A wire hook that guides the mower's starter rope passes crosswise through a 22 mm handle tube. Its M6 thread stands 18 mm out of the tube's inner side. Design what holds it there. The user slackens it by hand, sometimes in gloves, to let the rope in, then tightens it again; nobody should need a tool. Finger torque is about 0.3 N m, which on M6 gives some 250 N of clamping. It bears directly on the painted tube and should not scratch it. It stays out in rain and sun for years, and 100,000 are wanted a year.

Fingers need wings and the thread needs steel, so this is polypropylene moulded round a standard M6 nut. Plastic threads would wear with repeated use, and a soft face spares the tube's paint. For years outdoors the polypropylene must be a UV-stabilised grade, as the plain one turns brittle in the sun, and the nut must be zinc-plated, or it rusts onto the hook.

The nut lies on a 3 mm floor, which passes the clamping force to the tube. With 250 N on the nut's 54 mm² the plastic sees under 5 MPa there. At the tube it sees more: the flat face meets the round tube only along two lines, each 5 mm long with the wings across the tube. At a modulus of 1400 MPa they press out to strips 0.9 mm wide, which carry about 27 MPa, close to polypropylene's yield. The face will creep into a shallow groove: 0.1 mm deep, it is 3 mm wide and the pressure is down to 8 MPa. That costs clamping: at 250 N the hook, the tube and the plastic spring by only 0.1 to 0.2 mm in all, so a groove this deep can take half of it or more, and the knob may then shake loose. Tightening it again restores the clamping, and the mower's manual must ask for that after the first mowing. Above the nut the bore is open, about 9 mm wide. The 18 mm thread is longer than the 13 mm body, so it must be able to run right through.

Two wings, 34 mm across, 4 mm thick and 16 mm high, give the fingers their lever. The hub round the nut is about 16 mm wide. Hub and wings taper slightly toward the open end, so that the knob leaves its mould easily.

The part in CadQuery (millimetres):

```python
"""Wing knob."""

import math
import cadquery as cq

WING_FLOOR = 3
HEX = {6: (10, 5.2)}  # across flats; height of nut

flats, high = HEX[6]

part = (
    cq.Workplane("XZ")
    .polyline([(3.2, 0), (8.3, 0), (8, 13), (4.5, 13), (4.3, WING_FLOOR), (3.2, WING_FLOOR)])
    .close()
    .revolve(360, (0, 0, 0), (0, 1, 0))
)

wings = (
    cq.Workplane("XY")
    .placeSketch(cq.Sketch().slot(30, 4).circle(7, mode="s"))
    .extrude(16, taper=1.5)
)

nut = (
    cq.Workplane("XY", origin=(0, 0, WING_FLOOR))
    .polygon(6, flats / math.cos(math.radians(30)))
    .extrude(high)
)

result = part.union(wings).cut(nut)  # moulded in
```
